A magnet must snap a light contact arm shut at the set limit, and the arm's rod is barely magnetic. Please design the piece on the rod that the magnet pulls.

The rod is silver-nickel, 0.8 mm in diameter. The piece sits 21 mm from the arm's pivot; take that point on the rod's axis as datum. With the contact closed, the magnet, a ferrite disc 2 mm across, faces the rod with its pole 1.6 mm from the axis. The rim of its holder is at 1.4 mm and must not be touched. The contact's head begins 2.5 mm further out along the rod.

Aim for a pull of 5 to 5.5 mN. The gauge's movement has about 0.12 N·mm to open the contact again, and a stronger hold would make it reopen late. Weight at this radius has to be balanced, so allow 0.03 g. The gauge may stand in damp, unheated sheds at -60 to +60 °C. 20,000 a year, two per gauge.

What matters here is a small, repeatable pull on very little weight. A short steel sleeve gives both, and being round it faces the magnet the same way however it is turned on the rod.

It is 1.6 mm in diameter, so its surface is 0.8 mm from the magnet and 0.6 mm from the holder when the contact closes. I estimate about 5.5 mN at that gap, still to be tested; 5.5 mN x 21 mm = 0.115 N·mm, just under what the movement can return over most of the scale. A thicker sleeve would narrow the gap and pull harder.

That sum holds at 20 °C. Ferrite gains about 0.2% of its strength per degree of cooling, so at -60 °C the pull is about 1.16² x 5.5 mN = 7.4 mN, or 0.155 N·mm, and the contact would reopen late. For such cold the magnet must sit about 0.1 mm further back, for about 4.2 mN at 20 °C. That is under the 5 mN aimed for, so the snap must be tested at that setting too.

The length of 2 mm matches the magnet. The 0.9 mm bore leaves 0.05 mm round the rod for solder. The sleeve weighs 2.75 mm³ x 0.00785 g/mm³ = 0.022 g.

It is turned from free-cutting steel 11SMnPb30, which is magnetic and suits such small bar work. The coat is 15 µm of tin with 1 to 3% bismuth, which takes the solder and adds about 0.002 g. Pure tin can crumble to powder in long frost, and a coat of only 5 µm has pores where damp starts rust.

CAD program (CadQuery, mm):

```python
"""Armature, standing on z = 0 with the rod's axis on z; the brief's datum is at its middle, z = 1."""

import cadquery as cq

DRIVE_D = 2.4
HUB_R = 2
ROD_D = HUB_R - DRIVE_D / 2
ARMATURE = (1.6, 2)
ARMATURE_BORE = ROD_D + 0.1

d, length = ARMATURE

result = (
    cq.Workplane("XY")
    .circle(d / 2)
    .circle(ARMATURE_BORE / 2)
    .extrude(length)
)
```
